- Soft front end for a fire monitor's nozzle. It takes knocks against walls and branches, and in the fog setting breaks the spreading sheet of water into drops.
- Fits round a metal sleeve: 122 mm across and 73 mm long, measured forward from a 130 mm shoulder. The sleeve's mouth is 116 mm inside and must stay open.
- The aiming motor can press the nozzle's tip against an obstacle with about 450 N.
- Water passes at up to 40 m/s. For fog the sleeve slides back 25 mm. The sheet then spreads at 45 degrees to the axis, and its outside passes the sleeve's end at a radius of 54 mm. The last 10 mm of the sleeve's mouth flare at the same angle.
- Sun, frost and heat from the fire; bare or gloved hands.
- Needed: 40 a year.

Knocks, weather and water call for a thick rubber ring, and EPDM stands sun and frost. Ribs and teeth in one piece of rubber are easiest to mould, so it is pressed in two halves that part at the widest point.

That point is a lip 158 mm across, 54 to 60 mm ahead of the shoulder. It meets an obstacle at the side first, with 18 mm of rubber over the sleeve. Behind it the body narrows from 142 to 138 mm and leaves its mould half freely. Fourteen ribs, 20 mm wide, slope the same way and add cushion and grip.

The ring is 74 mm long, so it stands 1 mm ahead of the metal end. In front stand 36 teeth, 6.8 mm wide at their roots and 8 mm high, tapered 12 degrees for release. They begin at a radius of 59 mm, outside the 58 mm mouth, so a straight jet misses them. Begun at 62 mm, on the ring alone, they would miss the fog too: with the sleeve 25 mm back, the sheet has spread to 63 mm at the tips, 9 mm ahead of the metal end, and the tapered tips would begin at 63.7 mm. From 59 mm the tips begin at 60.7 mm, and the sheet strikes the top 2.9 mm of the teeth. They hang 2 mm in over the metal end, 1 mm clear of it; the rear mould half's core, which forms the bore, ends flat under them, so both halves still release. The bore is 122.1 mm, for bonding to the sleeve.

The model, in FreeCAD:

```python
"""Bumper."""

import math
import FreeCAD as App
import Part
from FreeCAD import Vector

BUMPER_AT = 293
NOZZLE_TIP = 375
BUMPER = [(122.1, 0), (138, 0), (142, 54), (158, 54), (158, 60), (142, 74), (122.1, 74)]
BUMPER_RIBS, FOG_TEETH = 14, 36

ORIGIN, Z_AXIS = Vector(0, 0, 0), Vector(0, 0, 1)


def outline(points, y=0):
    """A face inside closed corners (x, z), upright at the given y."""
    corners = [Vector(x, y, z) for x, z in points]
    return Part.Face(Part.makePolygon(corners + corners[:1]))


def turn(profile):
    """A round piece about the z axis, from corners (diameter, height)."""
    return outline([(d / 2, z) for d, z in profile]).revolve(ORIGIN, Z_AXIS, 360)


def ring(shape, count):
    """Copies of a shape, evenly spaced about the z axis."""
    return [shape.rotated(ORIGIN, Z_AXIS, 360 * k / count) for k in range(count)]


piece = turn(BUMPER)
# round the rim
piece = piece.makeFillet(6, [e for e in piece.Edges if abs(e.CenterOfMass.z - 60) < 1e-3])

rib = outline([(66, 0), (75, 0), (78, 55), (66, 55)], -10).extrude(Vector(0, 20, 0))
# round the rib's lower outer edge
rib = rib.makeFillet(3, [e for e in rib.Edges if (e.CenterOfMass - Vector(75, 0, 0)).Length < 1e-3])

# the teeth reach in over the sleeve's end, to meet the fog
tooth_height = NOZZLE_TIP - BUMPER_AT - 74
inset = tooth_height * math.tan(math.radians(12))
# a wedge narrows along y, so it is stood up along z
tooth = Part.makeWedge(
    59, 74, -3.4, -3.4 + inset, 59 + inset,
    70.5, 74 + tooth_height, 3.4, 3.4 - inset, 70.5 - inset,
).rotated(ORIGIN, Vector(1, 0, 0), 90)

piece = piece.multiFuse(ring(rib, BUMPER_RIBS) + ring(tooth, FOG_TEETH)).removeSplitter()

result = piece
Part.show(result)
```
